- A wafer load port hangs on a tool's wall by bolts through its frame plate. This cover hides the two upper ones from the operator.
- Datum: x from the port's middle, y towards the tool, z from the floor, in mm.
- Frame plate: 472 wide, from y -8 to y 8, top edge at z 1376. The tool's wall begins at y 8.
- Bolts: M8 heads on the plate's front at x ±200, z 1330 to 1350.
- Below, a painted bezel ends at z 1286.
- The cover comes off whenever the port is mounted, or when lifting eyes go into the plate's top edge at x ±100.
- Neighbouring ports stand 505 apart.
- It carries no load but a hand's touch, and is wiped with isopropanol.
- 600 are needed a year.

This is a light cover with one good seat, the frame's top edge, so I fold it from a single 1.5 sheet. Aluminium 5052 takes an inside bend of 1.5, where 6061-T6 would tend to crack. Laser and brake need no tool of their own.

- The front is 472 wide, like the frame, and runs from z 1295 to 1377.5. That covers the bolts over their whole height range and leaves 9 above the bezel.
- The top flange reaches back to y 8, level with the frame's back. It lies on the plate's top edge and takes three M4 screws from above, so the cover comes off without touching the wall bolts.
- The side and bottom flanges stop 0.5 short of the frame's front. The top flange alone then sets the cover's place.
- The front stands 47 before the frame.
- Paint protects the outside against wiping.

CAD program (build123d, mm):

```python
"""Header. Hides the upper wall bolts."""

import math
from typing import NamedTuple
from build123d import *

RIGHT = (1, 0, 0)
BACK = (0, 1, 0)
UP = (0, 0, 1)
DOWN = (0, 0, -1)
CUT = Mode.SUBTRACT
SHEET = 1.5
FRAME_W = 472
FRAME_FRONT = -8
FRAME_BACK = 8
FRAME_TOP = 1376
HEADER_FRONT, HEADER_BOTTOM = -55, 1295
SEAM = 0.5


def frame_at(origin, z, x=None):
    """A place whose z axis points along z."""
    return Plane(origin, x_dir=x or (BACK if z[0] else RIGHT), z_dir=z).location


def tan(degrees):
    return math.tan(math.radians(degrees))


HERE = Pos()
BUTTON = "ISO7380"
CLEARANCE = {2.5: 2.9, 3: 3.4, 4: 4.5, 5: 5.5, 6: 6.6, 8: 9}
COUNTERBORE = {2.5: 5, 3: 6, 4: 8, 5: 10, 6: 11, 8: 15}


class Screws(NamedTuple):
    """A set of like screws: the way they point, where their heads bear, and the places at which the set stands."""
    name: str
    kind: str
    d: float
    length: float
    way: tuple
    seats: list
    places: list = (HERE,)

    @property
    def copies(self):
        return [f"{self.name}-{k + 1}" for k in range(len(self.seats) * len(self.places))]


HEADER_SCREWS = Screws("Header screw", BUTTON, 4, 10, DOWN, [(x, 0, FRAME_TOP + SHEET) for x in (-170, 0, 170)])


def outline(*corners):
    """A sketch through corners (u, v) or (u, v, radius)."""
    with BuildSketch(mode=Mode.PRIVATE) as sketch:
        Polygon(*[corner[:2] for corner in corners], align=None)
        for u, v, radius in (corner for corner in corners if len(corner) == 3 and corner[2]):
            fillet(sketch.vertices().sort_by_distance((u, v, 0))[0], radius)
    return sketch.sketch


def rect(u0, u1, v0, v1, radius=0):
    return outline((u0, v0, radius), (u1, v0, radius), (u1, v1, radius), (u0, v1, radius))


def seats_of(screws, places=None):
    return [place * frame_at(seat, tuple(-v for v in screws.way)) for place in places or screws.places for seat in screws.seats]


def clear(screws, sink=0, places=None):
    """Clearance holes for a set of screws, counterbored from sink above the heads' seats."""
    seats = seats_of(screws, places)
    add([Solid.make_cylinder(CLEARANCE[screws.d] / 2, screws.length, Plane(seat).offset(-screws.length)) for seat in seats], mode=CUT)
    if sink:
        add([Solid.make_cylinder(COUNTERBORE[screws.d] / 2, sink, Plane(seat)) for seat in seats], mode=CUT)


def folded(plane, corners, flanges, t=SHEET):
    """A sheet whose outside lies on plane, with corners anticlockwise. flanges gives for the edge from each corner
    nothing, the depth of a square flange behind the plane, or its free outline as (along the edge, depth). Inside radius t."""
    points, bend = [Vector(*corner) for corner in corners], 2 * t
    ways = [(b - a).normalized() for a, b in zip(points, points[1:] + points[:1])]
    backs = [bend if flange else 0 for flange in flanges]
    flat = [p + (ways[k] * backs[k - 1] - ways[k - 1] * backs[k]) / ways[k - 1].cross(ways[k]).Z for k, p in enumerate(points)]
    extrude(plane * outline(*[(p.X, p.Y) for p in flat]), t, dir=-plane.z_dir)
    for k, flange in enumerate(flanges):
        if not flange:
            continue
        after = (k + 1) % len(points)
        edge = plane.location * Plane(points[k], ways[k], UP).location
        relief = [0.5 * bool(flanges[n]) for n in (k - 1, after)]
        start, end = (flat[k] - points[k]).dot(ways[k]) + relief[0], (flat[after] - points[k]).dot(ways[k]) - relief[1]
        revolve(edge * (Plane.XZ.offset(-bend) * rect(start, end, -t, 0)), Axis((edge * Pos(0, bend, -bend)).position, Plane(edge).x_dir), 90)
        if isinstance(flange, list):
            wall = [(start, bend), *flange, (end, bend)]
        else:
            wall = [(start, bend), (start, flange), (end, flange), (end, bend)]
            if relief[0]:  # beyond the bend a flange runs on to close the corner
                close = start - t * tan(ways[k - 1].get_angle(ways[k]) / 2) - 0.3
                wall[1:2] = [(start, bend + t / 2), (close, bend + t / 2), (close, flange)]
            if relief[1]:
                close = end + t * tan(ways[k].get_angle(ways[after]) / 2) + 0.3
                wall[-2:-1] = [(close, flange), (close, bend + t / 2), (end, bend + t / 2)]
        extrude(edge * (Plane.XZ * outline(*[(u, -depth) for u, depth in wall])), t, dir=Plane(edge).y_dir)


half, top, side = FRAME_W / 2, FRAME_TOP + SHEET, FRAME_FRONT - HEADER_FRONT - SEAM
with BuildPart() as piece:
    folded(Plane.XZ.offset(-HEADER_FRONT), [(-half, HEADER_BOTTOM), (half, HEADER_BOTTOM), (half, top), (-half, top)], [side, side, FRAME_BACK - HEADER_FRONT, side])
    clear(HEADER_SCREWS)

result = piece.part
```
